This is the last gear of a robot's wheel drive; it turns the axle. Positions are along the axle from its shoulder, positive toward the axle's end.
- The axle is steel, 4 mm across up to the shoulder. Beyond the shoulder it is 3.2 mm across under the crests of its knurl, which starts at 1.0 mm; it ends at 5.3 mm with a 0.3 mm lead-in. The gear goes on last, from that end, with the rest of the train already in place.
- It meshes with a 13-tooth pinion, module 0.6, 20 degrees, shift +0.3, at 19.5 mm centres, which spans 0.8 to 5.6 mm. The pinion's own wheel, 24.7 mm over its tips, lies right below it and ends at 0.8 mm. The ratio is 4:1.
- Room: 16.7 mm radius; a bearing ends at -0.2 mm and the lid begins at 5.8 mm.
- Torque 0.15 N m in service, 0.5 N m at peak; 90 rpm.
- Greased, closed case.
- 200,000 a year.

A 4:1 ratio asks for 52 teeth. At module 0.6, with a shift of -0.3 to suit the pinion, the gear is 32 mm over its tips and clears the case by about 0.7 mm.

The peak torque puts 0.5 / 0.0156 = 32 N on the teeth. A face of 4.2 mm keeps that near 33 MPa in acetal, taking a form factor of 0.38. Moulding makes the teeth at no extra cost.

The same torque must pass through a 3.2 mm shaft. The bore is 3.15 mm, tight on the axle even under the knurl's crests, so these bite into it. At the peak they carry 0.5 / 0.0016 = 312 N. Their height is not set yet, and the axle's drawing must give it: 20 crests, 3.35 mm across, stand 0.075 mm out of the 3.2 mm core, which fills the bore between them, and bite over a length of 3.8 mm. That makes 55 MPa, and acetal yields at about 65 MPa. Below the teeth the hub runs on to the shoulder, and there the bore is tapered open. The gear's teeth are thus in mesh before the knurl grips, and it need not be turned afterwards.

Between rim and hub the web is thinned to 2.2 mm, which evens out the walls and limits sink.

The part in build123d (millimetres):

```python
"""Output gear. z runs along the axle toward its end; the axle's shoulder lies at z = 116.2."""

import math
from build123d import *

SIDES = (1, -1)  # the two flanks of a tooth
DRAFT = 1.0
GAP = 0.2  # between the bearing and the gear's hub
KNURL_PRESS = 0.05
SPIGOT_D = 3.2  # the axle's end, under the crests of its knurl
STAGES = ((0.6, 13, 52), (0.5, 12, 48), (0.5, 12, 48))  # module, pinion, wheel, from the axle to the motor
SHIFT, BACKLASH = 0.3, 0.05
GEAR_PLANES = ((111.5, 114), (114.4, 117), (117.4, 121.6))
BUSH_L = 4
BUSH_X = (99.5, 112)
CUT = Mode.SUBTRACT


def tan(degrees):
    return math.tan(math.radians(degrees))


def polar(r, angle, centre=(0, 0)):
    return centre[0] + r * math.cos(math.radians(angle)), centre[1] + r * math.sin(math.radians(angle))


def disc(d, *centres):
    with BuildSketch(mode=Mode.PRIVATE) as sketch:
        with Locations(*(centres or [(0, 0)])):
            Circle(d / 2)
    return sketch.sketch


def poly(points):
    """A closed outline; a third number rounds that corner."""
    area = sum(a[0] * b[1] - b[0] * a[1] for a, b in zip(points, [*points[1:], points[0]]))
    with BuildSketch(mode=Mode.PRIVATE) as sketch:
        Polygon(*[p[:2] for p in (points if area > 0 else points[::-1])], align=None)
        for x, y, r in (p for p in points if len(p) > 2):
            fillet(sketch.vertices().sort_by_distance((x, y, 0))[0], r)
    return sketch.sketch


def on_level(edge, *levels):
    return any(all(abs((edge @ t).Z - z) < 0.01 for t in (0, 0.5, 1)) for z in levels)


def prism(sketch, z0, z1, draft=DRAFT, mode=Mode.ADD, on=Plane.XY, edge=0):
    """Extrudes a sketch from z0 to z1; it narrows on the way by the draft, and edge rounds its far end."""
    way, solids = Vector(0, 0, z1 - z0), []
    for face in sketch.faces():
        solid = Solid.extrude(face.moved(Pos(0, 0, z0)), way)
        if draft:
            walls = [f for f in solid.faces() if abs(f.normal_at().Z) < 0.5]
            solid = solid.draft(walls, Plane((0, 0, z0), z_dir=way), draft)
        if edge:
            solid = solid.fillet(edge, solid.edges().filter_by(lambda e: on_level(e, z1)))
        solids.append(solid.moved(on.location))
    add(solids, mode=mode)


def turned(profile, mode=Mode.ADD, at=((0, 0),), on=Plane.XY):
    """Revolves a profile of (r, z) about z."""
    solid = Solid.revolve(poly(profile).face().moved(Plane.XZ.location), 360, Axis.Z)
    add([solid.moved(on.location * Pos(*p)) for p in at], mode=mode)


GEAR_SEAT = BUSH_X[1] + BUSH_L + GAP


def gear_outline(module, teeth, shift):
    """Involute teeth of 20 degrees, one of them on +x."""
    pitch = module * teeth / 2
    base, root, tip = pitch * math.cos(math.radians(20)), pitch + module * (shift - 1.25), pitch + module * (shift + (0.85 if shift > 0 else 1))

    def involute(r):
        angle = math.acos(min(base / r, 1))
        return math.tan(angle) - angle

    def half(r):
        return math.degrees((module * (math.pi / 2 + 2 * shift * tan(20)) - BACKLASH) / (2 * pitch) + involute(pitch) - involute(r))

    start = max(base, root)
    radii = (start, start + 0.4 * (tip - start), tip)
    with BuildLine(mode=Mode.PRIVATE) as tooth:
        for s in SIDES:
            ThreePointArc(*[polar(r, s * half(r)) for r in radii])
            if root < start:
                Line(polar(root, s * half(start)), polar(start, s * half(start)))
        Line(polar(tip, -half(tip)), polar(tip, half(tip)))
        Line(polar(root, half(start)), polar(root, 360 / teeth - half(start)))
    return Sketch([Face(Wire([edge.rotate(Axis.Z, 360 * k / teeth) for k in range(teeth) for edge in tooth.edges()]))])


def gear_wheel(stage):
    return gear_outline(STAGES[stage][0], STAGES[stage][2], -SHIFT)


low, high = GEAR_PLANES[2]
with BuildPart() as gear:
    prism(gear_wheel(0), low, high, 0)
    prism(disc(24.6) - disc(8), high, low + 2.2, 3, CUT)
    prism(disc(8), low, GEAR_SEAT)
    seat = (SPIGOT_D - KNURL_PRESS) / 2
    turned([(0, GEAR_SEAT), (seat + 0.2, GEAR_SEAT), (seat, low), (seat, high), (0, high)], CUT)  # its teeth are in mesh before the knurl bites

result = gear.part
```
